A recessed socket panel has to be sealed against the inside of a battery control unit's hood, to IP55 and at 0 to 40 °C, in 10,000 units a year. Measured from the middle of the recess, the panel's flange is 322 × 106 mm with 5 mm corners and is flat outside an inner outline of 284 × 92 mm with 19 mm corners; four 7.1 mm standoffs, 152 mm to either side and 30 mm up and down, hold the hood's wall 2.8 mm away from it, and take screws that come through that wall from the wet side. The standoffs are threaded right through to the dry side, and the screws have a sealing coat on their threads. The hood arrives square to the flange, then slides 2 mm down along it to its seat.

Water can come in two ways here, past the edge of the recess and down the four screws. One die-cut foam frame closes the first and, because it also surrounds the standoffs, stops water that spreads from a screw between wall and flange. Water that runs on down the thread, inside the standoff, is stopped only by the screw's sealing coat, so no plain screw may take its place.

It is 4 mm thick and is stopped at 2.8 mm by the standoffs, a squeeze of 30%. It covers the whole flat part of the flange: 7 mm wide along the long sides and 19 mm at the ends. The inner edge starts where the flange's bend radius ends, since foam on the curve would not be pressed evenly.

The standoffs pass through 7.5 mm holes, 0.2 mm clear all round. Between hole and recess 6.4 mm of foam remains, and 5.2 mm toward the flange's edge, so water that comes out round a standoff is held on both sides.

The frame is stuck to the flange. When the hood slides its last 2 mm, the foam can then shear but not creep out of place.

CAD program (build123d, mm):

```python
"""Port gasket."""

from build123d import *

STANDOFF_D = {2.5: 4.2, 3: 4.2, 4: 7.1}  # clinch standoffs, by thread
SIDES = (-1, 1)
DRAW_R = 15
DIE_R = 4
PORT_L = 276
PORT_H = 84
PORT_FOAM = 4
PORT_FLANGE_L, PORT_FLANGE_H = 322, 106
PORT_SCREWS = [(i * 152, j * 30) for i in SIDES for j in SIDES]
outside = (PORT_FLANGE_L, PORT_FLANGE_H, 5)
inside = (PORT_L + 2 * DIE_R, PORT_H + 2 * DIE_R, DRAW_R + DIE_R)
t = PORT_FOAM
standoffs = PORT_SCREWS

with BuildPart() as gasket:
    with BuildSketch():
        RectangleRounded(*outside)
        RectangleRounded(*inside, mode=Mode.SUBTRACT)
        for at in standoffs:
            with Locations(at):
                Circle(STANDOFF_D[4] / 2 + 0.2, mode=Mode.SUBTRACT)
    extrude(amount=t)

result = gasket.part
```
